The output hub of a small reducer joins the gear's cup to the driven link. Heights are from its inner end.

- Bearing: inner ring 20 mm bore, 8 mm wide, from 0; abutment to 24 mm at most. A 0.2 mm shim lies behind it.
- Cap at the inner end: 7.98 mm boss, 5.5 mm long, tapped M6. A screw with an 11.8 × 4 mm head draws it up from the output side.
- Cup: six M3 screws on a 12.5 mm circle from 30 degrees, entering 3.5 mm; two 2 mm dowels on 13.5 mm, at 0 and 180 degrees, held 2.5 mm deep.
- Link: face at 14.5 mm; six M3 screws on a 20.5 mm circle from 0 degrees, 4 mm deep; 12 mm spigot, 3 mm long.
- Fixed ring outside: 27.6 mm bore from 10.4 to 11.4 mm, then 26.5 mm to 13.4 mm. Keep dust out between them.
- Loads at the face: 6 N m torque, 200 N sideways, 150 N inward, 6 N m tilt.
- 1,500 a year.

Threads from both ends crowd a hub only 14.5 mm long, so it is turned from tempered 42CrMo4. The journal and faces are ground, because a tight or crooked seat would disturb the bearing's preload. A 19.6 mm neck lets the wheel run out at the shoulder.

The journal is 8.2 mm long, for ring and shim. The 24 mm shoulder is 0.4 mm high, which lifts the 25 mm flange off the seal. A 26.8 mm collar turns under the fixed ring's overhang with 0.4 mm of room and makes a labyrinth.

The 12 mm recess is 7.5 mm deep. It hides the 4 mm screw head and leaves 3.5 mm for the link's spigot. Below it the cup's screw holes end 1.1 mm short of its floor.

The link's holes have 4.5 mm of thread. Flat bottoms at 5.3 mm leave 1 mm above the bearing shoulder. The hub is blackened.

CAD program (CadQuery, mm):

```python
"""Output hub."""

import math
import cadquery as cq

EDGE = 0.2  # broken edges
LEAD = 0.3  # lead-in of seats and pilots
SINK = 0.1  # countersink beyond a thread
DRILL_POINT = 140
PITCH = {2.5: 0.45, 3: 0.5, 4: 0.7, 6: 1.0}  # ISO metric coarse
DOWEL_D = 2
DOWEL_DRILL = 3.3
CUP_PCD, CUP_SCREWS, CUP_SCREW_ANGLE = 12.5, 6, 30
CUP_M = 3
CUP_DOWEL_PCD = 13.5
BEARING_BORE, BEARING_W, ABUTMENT_D = 20, 8, 24
JOURNAL_D = BEARING_BORE  # h5: a tight fit would add to the preload
SHIM_H = 0.2
OUTPUT_D, HUB_H = 25, 14.5
COLLAR_D, COLLAR_Z, COLLAR_H = 26.8, 10.2, 0.8
ABUTMENT_H = 0.4  # clears the bearing's seal
NECK_D, NECK_W = 19.6, 1  # run-out for the grinding wheel
OUTPUT_PCD = 20.5
OUTPUT_HOLES = 6
OUTPUT_M = 3
OUTPUT_THREAD, OUTPUT_DRILL = 4.5, 5.3
RECESS_D, RECESS_DEPTH = 12, 7.5  # H7, centres the driven link
HUB_BORE = 8
CUP_THREAD, CUP_DRILL = 4.5, 5.4
JOURNAL_L = BEARING_W + SHIM_H
ABUTMENT_TOP = JOURNAL_L + ABUTMENT_H
COLLAR_TOP = COLLAR_Z + COLLAR_H
RECESS_FLOOR = HUB_H - RECESS_DEPTH


def turned(*corners):
    """A turned piece, from (diameter, z) corners."""
    return (
        cq.Workplane("XZ")
        .polyline([(d / 2, z) for d, z in corners])
        .close()
        .revolve(360, (0, 0, 0), (0, 1, 0))
    )


def point_of(d):
    """The length of a drill's point."""
    return d / 2 / math.tan(math.radians(DRILL_POINT / 2))


def drilled(d, depth):
    """A blind hole down from z = 0, with its lead-in and drill point."""
    return turned((0, 0), (d + 2 * LEAD, 0), (d, -LEAD), (d, -depth), (0, -depth - point_of(d)))


def tapped(m, thread_depth, drill_depth, flat=False):
    """A blind tapped hole down from z = 0; a flat bottom spares a thin floor."""
    core = m - PITCH[m]
    return turned((0, 0), (m + 2 * SINK, 0), (m, -SINK), (m, -thread_depth), (core, -thread_depth), (core, -drill_depth),
                  (0, -drill_depth - (0 if flat else point_of(core))))


def flipped(hole):
    """The same hole, up from z = 0."""
    return hole.rotate((0, 0, 0), (1, 0, 0), 180)


def ring_of(hole, d, count, start=0, z=0):
    """Copies of a hole on a circle of diameter d."""
    return (
        cq.Workplane("XY", origin=(0, 0, z))
        .polarArray(d / 2, start, 360, count)
        .eachpoint(lambda loc: hole.val().moved(loc), True)
    )


hub = turned((HUB_BORE, 0), (JOURNAL_D, 0), (JOURNAL_D, JOURNAL_L - NECK_W), (NECK_D, JOURNAL_L - NECK_W), (NECK_D, JOURNAL_L),
             (ABUTMENT_D, JOURNAL_L), (ABUTMENT_D, ABUTMENT_TOP), (OUTPUT_D, ABUTMENT_TOP), (OUTPUT_D, COLLAR_Z),
             (COLLAR_D, COLLAR_Z), (COLLAR_D, COLLAR_TOP), (OUTPUT_D, COLLAR_TOP), (OUTPUT_D, HUB_H),
             (RECESS_D, HUB_H), (RECESS_D, RECESS_FLOOR), (HUB_BORE, RECESS_FLOOR))
hub = hub.faces("<Z").edges().chamfer(LEAD)
hub = hub.faces(">Z").edges(cq.selectors.RadiusNthSelector(0)).chamfer(LEAD)
hub = hub.faces(">Z").edges(cq.selectors.RadiusNthSelector(-1)).chamfer(EDGE)

result = (
    hub
    .cut(ring_of(tapped(OUTPUT_M, OUTPUT_THREAD, OUTPUT_DRILL, flat=True), OUTPUT_PCD, OUTPUT_HOLES, z=HUB_H))
    .cut(ring_of(flipped(tapped(CUP_M, CUP_THREAD, CUP_DRILL)), CUP_PCD, CUP_SCREWS, CUP_SCREW_ANGLE))
    .cut(ring_of(flipped(drilled(DOWEL_D, DOWEL_DRILL)), CUP_DOWEL_PCD, 2))
)
```
